The rear wall of an air-conditioned outdoor cabinet needs thermal insulation; it is 55 °C outside in summer and −15 °C in winter.

The bay to cover lies between two posts 817 mm apart. It runs 1750 mm upward from a ledge, our datum, to the top rail. Stiffeners on the wall stand 15 mm proud and give the surface to fix to. The posts are 40 mm deep from the wall, and the insulation must not stand in front of them. The ledge is 36 mm deep.

Battery gas leaves through two rows of slots in the wall, each 483 wide and 40 high, centred across the bay, at 30 and 1720 mm above the ledge. These must stay open to the cabinet's air. Nothing leans on the piece. 500 a year.

Foam sheet, 20 mm thick and foil-faced, is light enough to hang on glue alone. On 15 mm stiffeners its face comes to 35 mm from the wall: behind the posts' 40 mm, and fully on the 36 mm ledge.

It is one flat piece of 817 × 1750 mm, so there is no joint to leak warm air.

For the vents I cut a notch of 500 × 60 mm into the middle of the lower edge and another into the upper one. Each leaves 8.5 mm beside the slots and 10 mm above and below them. Since the slots lie 30 mm from either end of the bay, the two notches are alike, and the sheet can go in either way up.

Straight cuts in flat foam need no tool of their own, which suits 500 a year.

The part in OpenSCAD (millimetres):

```openscad
// Rear lining, drawn about its middle, with y up the wall: the ledge is at y = -875.
// APRON_TOP (the ledge), POST_Z0, POST_Z1, BODY_TOP and VENT_ZS are heights above the ground.

$fn = 96;

T = 1.5;
WIDTH = 900;
BODY_TOP = 2140;
PLINTH_H = 100;
TUBE = 40;
BASE_RAIL_H = 100;
FOAM = 20;
WALL_X = WIDTH / 2 - T;  // inner face of the side walls
CLEAR_W = 2 * (WALL_X - TUBE);
POST_Z0 = PLINTH_H + BASE_RAIL_H;
POST_Z1 = BODY_TOP - TUBE;
APRON_H = 150;
APRON_TOP = POST_Z0 + APRON_H;
VENT_ZS = [380, 2070];
VENT_W = 500;  // the lining's cut-outs
VENT_H = 60;
EPS = 0.1;

// Foil-faced foam, flat on z = 0
linear_extrude(FOAM)
    difference() {
        square([CLEAR_W, POST_Z1 - APRON_TOP], center = true);
        // the cut-outs run out through the top and bottom edges
        for (z = VENT_ZS) {
            y = z - (POST_Z1 + APRON_TOP) / 2;
            translate([0, y + sign(y) * EPS / 2])
                square([VENT_W, VENT_H + EPS], center = true);
        }
    }
```
